- Holds motor and worm against the worm wheel that aims a camera head. Two seats use the same part.
- Datum: wheel centre; z along its axis toward the mounting face at z = 27.
- Worm: parallel to y at x = 31, z = 0, 16 mm outside. Wheel: 51 mm, 10 mm wide, 7 N m peak at 24 mm radius.
- Motor at the −y end: 22 mm spigot, M3 on a 31 mm square. Bearing at the +y end: 8 × 22 × 7, with a keeper on M3 at ±12.5, ±9.
- A 30 mm encoder ring reaches z = 27. Its reader seats at z = 21, with M3 at (24, ±7).
- Seat A: M4 threads at (46, −10), (46, 6), (46, 17). Seat B: 4.5 mm holes at (40, ±20.5), (46, −2).
- Both seats have a 3 mm pin at (47, −18).
- Play must be adjustable. 400 a year.

Motor and bearing must stay in line while the worm pushes, so I mill a one-piece U from 6061 and anodise it.

The legs' inner faces are at y = ±23. The bracket starts at x = 12, where the wheel reaches ±22.5, so 0.5 mm is clear.

The worm's thrust is 7 / 0.024 = 292 N. The bearing leg takes it 21 mm from its root: 6.1 N m on a 39 × 8 mm section, about 15 MPa. The motor leg carries no thrust and is 5 mm thick. Its 22.25 mm bore lets the motor float until the worm has centred it.

The base has both hole patterns, threaded for seat B and clear for seat A. Within the screws' play the bracket swings about the pin, which moves the mesh about 0.1 mm either way to set the backlash.

A 33 mm cut clears the encoder ring. Holes in the bearing leg let a driver reach the motor's screws.

The model, in FreeCAD:

```python
"""Worm bracket."""

import FreeCAD as App
import Part
from FreeCAD import Vector

DOWN = Vector(0, 0, -1)
FORE = Vector(0, -1, 0)
AFT = Vector(0, 1, 0)
CLEAR = {2.5: 2.9, 3: 3.4, 4: 4.5, 5: 5.5, 6: 6.6}
SUNK = {3: 6.8, 4: 9.1, 5: 11.3}
SNUG = 0.01


def four(x, y, cx=0, cy=0):
    return [(cx + i * x, cy + j * y) for i in (-1, 1) for j in (-1, 1)]


def level(spots, z):
    return [(x, y, z) for x, y in spots]


MODULE = 1
WHEEL_TEETH = 48
WORM_D = 14
WORM_X = (MODULE * WHEEL_TEETH + WORM_D) / 2
WORM_BEARING = (8, 22, 7)
MOUNT = 27
BRACKET_X = (12, 51)
BRACKET_Y = (-28, 31)
BRACKET_GAP = 23
BRACKET_HALF = 21
BRACKET_TAPS, BRACKET_HOLES = [(40, -20.5), (46, -2), (40, 20.5)], [(46, -10), (46, 6), (46, 17)]
BRACKET_PIVOT, PIVOT_PIN = (47, -18), (3, 12)  # the bracket swings about this pin, in the play of its screws, to set the backlash
KEEPER_SCREWS = four(12.5, 9)
READER_SCREWS = [(24, -7), (24, 7)]
STEPPER_SCREWS = four(15.5, 15.5)  # NEMA 17


def drill(shape, d, depth, spots, way=DOWN):
    for at in spots:
        shape = shape.cut(Part.makeCylinder(d / 2, depth, Vector(*at), way))
    return shape


def lead_in(shape, d, at, way, size):
    return shape.cut(Part.makeCone(d / 2 + size, d / 2, size, Vector(*at), way))


def countersink(shape, m, depth, spots, way=DOWN):
    shape = drill(shape, CLEAR[m], depth, spots, way)
    for at in spots:
        shape = lead_in(shape, CLEAR[m], at, way, (SUNK[m] - CLEAR[m]) / 2)
    return shape


(x0, x1), (y0, y1), gap, half = BRACKET_X, BRACKET_Y, BRACKET_GAP, BRACKET_HALF
points = [(y0, -half), (-gap, -half), (-gap, half), (gap, half), (gap, -half), (y1, -half), (y1, MOUNT), (y0, MOUNT)]
outline = Part.makePolygon([Vector(x0, y, z) for y, z in points + points[:1]])
p = Part.Face(outline).extrude(Vector(x1 - x0, 0, 0))
p = drill(p, 33, MOUNT - half, [(0, 0, MOUNT)])
p = drill(p, 22.25, y1 + y0 + 5, [(WORM_X, y0, 0)], AFT)  # the motor floats here until the worm has centred it
p = drill(p, CLEAR[3], -gap - y0, [(WORM_X + x, y0, z) for x, z in STEPPER_SCREWS], AFT)
p = drill(p, WORM_BEARING[1] - SNUG, WORM_BEARING[2], [(WORM_X, y1, 0)], FORE)
p = drill(p, WORM_BEARING[1] - 3, y1 - gap, [(WORM_X, y1, 0)], FORE)
p = drill(p, 3, y1 - gap, [(WORM_X + x, y1, z) for x, z in KEEPER_SCREWS], FORE)
p = drill(p, CLEAR[4], y1 - gap, [(WORM_X + x, y1, z) for x, z in STEPPER_SCREWS], FORE)  # for the driver
p = drill(p, 4, MOUNT - half, level(BRACKET_TAPS, MOUNT))
p = drill(p, CLEAR[4], MOUNT - half, level(BRACKET_HOLES, MOUNT))
p = drill(p, PIVOT_PIN[0] + 0.02, MOUNT - half, [(*BRACKET_PIVOT, MOUNT)])
p = countersink(p, 3, MOUNT - half, level(READER_SCREWS, MOUNT))

result = p.removeSplitter()
Part.show(result)
```
